- Top cover for the electronics of a crop-spraying drone, outdoors all season: sun, rain, pesticide mist, rinsing.
- Datum: centre of the body's flat top, z = 0; nose toward -y.
- Body outline: six faces 72 mm wide, 156 mm from the centre, every 60° from +x. Between them, nose and tail ends 60 mm wide at 160 mm; the other four gaps come in to a corner at 143 mm.
- Six posts with M3 threads, one behind each face at radius 148, tops at z 4. Their button-head screws have nylon sealing washers, 7 mm across.
- A foam seal on the body's edge needs a 1 mm gap.
- Underneath: a controller 40 x 54 mm at the centre, top at z 18, with plugs and leads looping above it; two modules near y ±107, tops at z 12 and 13.
- Must come off for service.
- 2,000 a year.

Sun and a visible surface decide for ASA, which keeps its colour outdoors. At 2,000 a year a shell of this shape suits injection moulding, in a polished tool parted at the rim.

The wall is about 2 mm thick. The rim follows the body's outline and stops 1 mm above it, while the flat brim lands on the six posts. The posts therefore set the seal's squeeze, however hard the screws are tightened.

The screw holes are 4.2 mm for M3. Canopy and body are different plastics and shrink differently over almost 300 mm between opposite screws, so each hole leaves 0.6 mm all round. The holes lie inside the foam seal, so the washers must keep the rain out; at 7 mm they still cover a hole that sits 0.6 mm off.

A raised spine runs from nose to tail. Its crown stands 40 mm above the body's top, 38 mm inside, which leaves 18 to 20 mm over the controller for plugs and leads. A cheek and two lower panels on each side break up the surface.

The part in CadQuery (millimetres):

```python
"""Canopy. Heights count from 22 mm below the body's flat top."""

import math
import cadquery as cq

ARMS = range(6)
ARM_STEP = 60
BODY_FACE, BODY_FACE_HALF, BODY_NOTCH, BODY_END, BODY_END_HALF = 156, 36, 143, 160, 30
BODY_TOP = 22
CANOPY_SCREW_R = 148
CANOPY_HOLE = 4.2
CANOPY_RIM, CANOPY_BRIM, CANOPY_WALL, CANOPY_CREASE, SPINE_LEAN = 23, 28, 2, 3, 0.8
CANOPY_ROWS = [(-150, 25, 25), (-135, 35, 40), (-100, 44, 50), (-50, 46, 58), (0, 45, 62),
               (50, 45, 61), (100, 42, 53), (135, 33, 41), (150, 25, 25)]  # y, half width of the spine, crown
CANOPY_PANELS = [([(30, -146, 0.35), (103, -104, 1), (110, -33, 1), (30, 11, 9)], [(101, -111, 28), (100, -39, 36), (52, -14, 52)]),
                 ([(40, -50, 9), (107, -50, 1), (107, 33, 1), (40, 85, 9)], [(103, -40, 32), (103, 30, 32), (58, 30, 42)]),
                 ([(35, 30, 9), (92, 30, 1), (74, 121, 1), (35, 130, 9)], [(58, 47, 41), (85, 47, 35), (58, 120, 31)])]


def spun(point, degrees):
    """A point turned about z."""
    c, s = math.cos(math.radians(degrees)), math.sin(math.radians(degrees))
    return (point[0] * c - point[1] * s, point[0] * s + point[1] * c, *point[2:])


def anticlockwise(points):
    area = sum(a[0] * b[1] - a[1] * b[0] for a, b in zip(points, points[1:] + points[:1]))
    return points if area > 0 else points[::-1]


def inset(points, by):
    """A polygon with each side moved inward."""
    corners, moved = [cq.Vector(*p) for p in anticlockwise(points)], []
    for k, corner in enumerate(corners):
        a, b = (corner - corners[k - 1]).normalized(), (corners[(k + 1) % len(corners)] - corner).normalized()
        shift = cq.Vector(-a.y - b.y, a.x + b.x) * (by / (1 + a.dot(b)))
        moved.append((corner.x + shift.x, corner.y + shift.y))
    return moved


def above(z):
    """All the space above a height."""
    return cq.Workplane("XY", origin=(0, 0, z)).box(900, 900, 900, centered=(True, True, False))


def tiers(points, steps):
    """Lofts a polygon through steps of (height, inset)."""
    wires = [cq.Wire.makePolygon([cq.Vector(x, y, z) for x, y in inset(points, by)], close=True) for z, by in steps]
    return cq.Workplane(obj=cq.Solid.makeLoft(wires, True))


END_SECTORS = (1, 4)  # tail and nose; a sector follows the arm of its number


def sector_rim(k):
    """The body's outline from one arm's face to the next, in the first arm's frame."""
    middle = [(BODY_END, -BODY_END_HALF), (BODY_END, BODY_END_HALF)] if k in END_SECTORS else [(BODY_NOTCH, 0)]
    return [(BODY_FACE, BODY_FACE_HALF), *(spun(p, ARM_STEP / 2) for p in middle), spun((BODY_FACE, -BODY_FACE_HALF), ARM_STEP)]


BODY_OUTLINE = [spun(p, ARM_STEP * k) for k in ARMS for p in sector_rim(k)]


def canopy_dome(less):
    """The raised spine, lofted from nose to tail."""
    sections = []
    for y, spine, crown in CANOPY_ROWS:
        edge = 20 + 0.93 * (crown - 20)
        (low_x, low_z), (high_x, high_z) = [(x - less / 2, z - less) for x, z in ((spine + SPINE_LEAN * (edge - 14), 14), (spine, edge))]
        section = (
            cq.Workplane("XZ", origin=(0, y - math.copysign(0.5 * less, y) * (abs(y) > 120), 0))
            .moveTo(high_x, high_z)
            .lineTo(low_x, low_z)
            .lineTo(-low_x, low_z)
            .lineTo(-high_x, high_z)
            .threePointArc((0, crown - less), (high_x, high_z))
            .close()
        )
        sections.append(section.val())
    return cq.Workplane(obj=cq.Solid.makeLoft(sections))


def canopy_panel(foot, top, less):
    sides = [((x, y, CANOPY_BRIM), cq.Vector(v - y, x - u).normalized() * rise + cq.Vector(0, 0, 1))
             for (x, y, rise), (u, v, _) in zip(foot, foot[1:] + foot[:1])]
    return faceted([*sides, facet(*top), ((0, 0, BODY_TOP - 2 * CANOPY_CREASE), (0, 0, -1))], CANOPY_CREASE, less)


def canopy_skin(less=0):
    panels = cq.Workplane()
    for foot, top in CANOPY_PANELS:
        panel = canopy_panel(foot, top, less)
        panels = panels.add(panel).add(panel.mirror("YZ"))
    return (
        canopy_dome(less)
        .union(panels)
        .intersect(above(CANOPY_BRIM - 1 - less))
        .union(tiers(BODY_OUTLINE, [(8, less - 0.3), (CANOPY_BRIM - 1.5 - 0.4 * less, less + 0.3), (CANOPY_BRIM - less, 1.8 + 0.4 * less)]))
        .intersect(above(CANOPY_RIM - less))
    )


def facet(a, b, c):
    """A point and the outward normal of the face through three corners, anticlockwise from outside."""
    return a, (cq.Vector(*b) - cq.Vector(*a)).cross(cq.Vector(*c) - cq.Vector(*a))


def faceted(facets, corner, less):
    """The convex solid inside the facets, with round edges, shrunk all over by less."""
    core = cq.Workplane().box(900, 900, 900)
    for point, normal in facets:
        outside = (
            cq.Workplane(cq.Plane(origin=point, normal=normal))
            .workplane(offset=-corner)
            .box(4000, 4000, 2000, centered=(True, True, False))
        )
        core = core.cut(outside)
    core = core.solids()
    return core.union(core.shell(corner - less))


screw_holes = (
    cq.Workplane("XY", origin=(0, 0, CANOPY_BRIM))
    .polarArray(CANOPY_SCREW_R, 0, 360, len(ARMS))
    .cylinder(3 * CANOPY_WALL, CANOPY_HOLE / 2)  # wide, as canopy and body shrink differently
)

result = canopy_skin().cut(canopy_skin(CANOPY_WALL)).cut(screw_holes)
```
